On top of a valve's neck we need a screwed piece that presses the stem's packing and steadies the stem. Z 0 is the neck's face.

The neck has a female M15 × 1 thread down to Z -4.5. Below it is a plain box, 13.8 mm across, from Z -4.7 to Z -7, with a PTFE ring in it whose top is at Z -5. The ring should be lightly nipped when new, and there must be at least 0.5 mm of further travel for tightening in service.

The stem is 9.94 mm and turns inside this piece. A lever passes over at Z 5 and mustn't rub. The neck is faced flat out to 21 mm in diameter; outside that a lug stands 1.5 mm high. Should pressure get past the seals below, it pushes up with about 290 N. Fitters will use an ordinary spanner, in damp rooms. We'll make 200,000 a year.

Hexagon bar already has the spanner flats, so the gland is turned, bored and threaded from 17 mm C360 brass bar, then nickel plated. Its corners measure 19.6 mm, inside the faced area and clear of the lug.

A plain nose, 13.7 mm across and 1.2 mm long, enters the box and presses the ring. The thread starts above it, behind a 30° lead, so no thread touches the packing. With the ring nipped by 0.04 mm, about 3.5 mm of thread is engaged, three full turns, which is ample for 290 N.

The hexagon is 3 mm high, and its underside stands 1.6 mm above the neck's face. The gland's thread ends 5.6 mm above the tip of its nose, which is 0.56 mm above the neck's face, so the gland can go down by that much, just over the 0.5 mm needed. Overall it is 9.6 mm long, so its top is 0.4 mm below the lever.

The 10 mm bore leaves 0.06 mm of play and makes a long upper bearing for the stem.

CAD program (OpenSCAD, mm):

```openscad
// Gland. z = 0 is the tip of its nose, 5.04 below the neck's face when new; z points up, as in the brief.

$fn = 96;

EDGE = 0.4; // chamfer of machined edges
STEM_BORE = 10;
GLAND_D = 15;
GLAND_L = 9.6;
THREAD_BEVEL = 30;
// the gland's nose shuts the box, and can follow the packing 0.56 further
NOSE_D = 13.7;
NOSE_L = 1.2;
GLAND_AF = 17;
GLAND_HEAD = 3;
GLAND_BEVEL = 15;

function rise(run, angle) = run * tan(angle);

GLAND_LEAD = NOSE_L + rise((GLAND_D - NOSE_D) / 2, THREAD_BEVEL);

r = GLAND_D / 2;
under = GLAND_L - GLAND_HEAD;
face = (GLAND_AF - EDGE) / 2;

// bore, nose, thread and bevelled head
module turned() {
    rotate_extrude()
        polygon([
            [STEM_BORE / 2, 0],
            [NOSE_D / 2, 0],
            [NOSE_D / 2, NOSE_L],
            [r, GLAND_LEAD],
            [r, under],
            [GLAND_AF, under],
            [GLAND_AF, GLAND_L - rise(GLAND_AF - face, GLAND_BEVEL)],
            [face, GLAND_L],
            [STEM_BORE / 2, GLAND_L],
        ]);
}

module gland() {
    intersection() {
        cylinder(h = GLAND_L, d = GLAND_AF / cos(30), $fn = 6);
        turned();
    }
}

gland();
```
